A regulator senses its outlet through a flexible wall between pure nitrogen, normally 0 to 7 bar and at most 11, and a spring at atmosphere. The wall lies on a flat steel land of 38 mm inside diameter, in a recess of 41 mm, and a ring clamps it there; above its middle is a plate with a flat foot of 20 mm, and both plate and ring curve upward from the wall with 9 mm radii across the space between. From rest the middle moves 0.5 mm up or down, and a 1.5 mm steel nose pushes at its centre from below with up to 260 N. No rubber may touch the gas, and 1,000 are needed a year.

With rubber excluded, the wall is a metal foil, and it has to be thin to follow small pressure changes. I use full-hard 316L, 0.12 mm thick, cut to 40.8 mm so that the recess centres it.

A flat foil moved by 0.5 mm across the 9 mm between plate and land would stretch by 0.5² / (2 × 9²) = 0.15%, which adds about 300 MPa. So I press one round wave into that space, 0.5 mm high with its crest at 29 mm diameter. It bends where a flat foil would stretch.

The wave's arcs have a radius of about 10 mm. On the lower half of each flank that is close to the curve above, so gas pushes the foil against support. The crest between them arches free, 0.7 mm below the plate, but there 11 bar gives only 1.1 × 10 / 0.12 = 92 MPa. The middle 20 mm stays flat under the plate's foot, which backs it against the nose, and the rim stays flat for the clamp.

The part in CadQuery (millimetres):

```python
"""Regulator diaphragm."""

import cadquery as cq

CHAMBER_D = 38
MEMBRANE_D = 40.8
MEMBRANE_T = 0.12
WAVE = 0.5
PLATE_FOOT_D = 20

# The wave's arcs meet halfway up each flank
CREST_R = (PLATE_FOOT_D + CHAMBER_D) / 4
INNER_FLANK_R = (PLATE_FOOT_D / 2 + CREST_R) / 2
OUTER_FLANK_R = (CREST_R + CHAMBER_D / 2) / 2

foil = (
    cq.Workplane("XZ")
    .moveTo(0, 0)
    .lineTo(PLATE_FOOT_D / 2, 0)
    .tangentArcPoint((INNER_FLANK_R, WAVE / 2), relative=False)
    .tangentArcPoint((OUTER_FLANK_R, WAVE / 2), relative=False)
    .tangentArcPoint((CHAMBER_D / 2, 0), relative=False)
    .lineTo(MEMBRANE_D / 2, 0)
    .lineTo(MEMBRANE_D / 2, MEMBRANE_T)
    .lineTo(CHAMBER_D / 2, MEMBRANE_T)
    .tangentArcPoint((OUTER_FLANK_R, WAVE / 2 + MEMBRANE_T), relative=False)
    .tangentArcPoint((INNER_FLANK_R, WAVE / 2 + MEMBRANE_T), relative=False)
    .tangentArcPoint((PLATE_FOOT_D / 2, MEMBRANE_T), relative=False)
    .lineTo(0, MEMBRANE_T)
    .close()
    .revolve(360, (0, 0, 0), (0, 1, 0))
)

result = foil
```
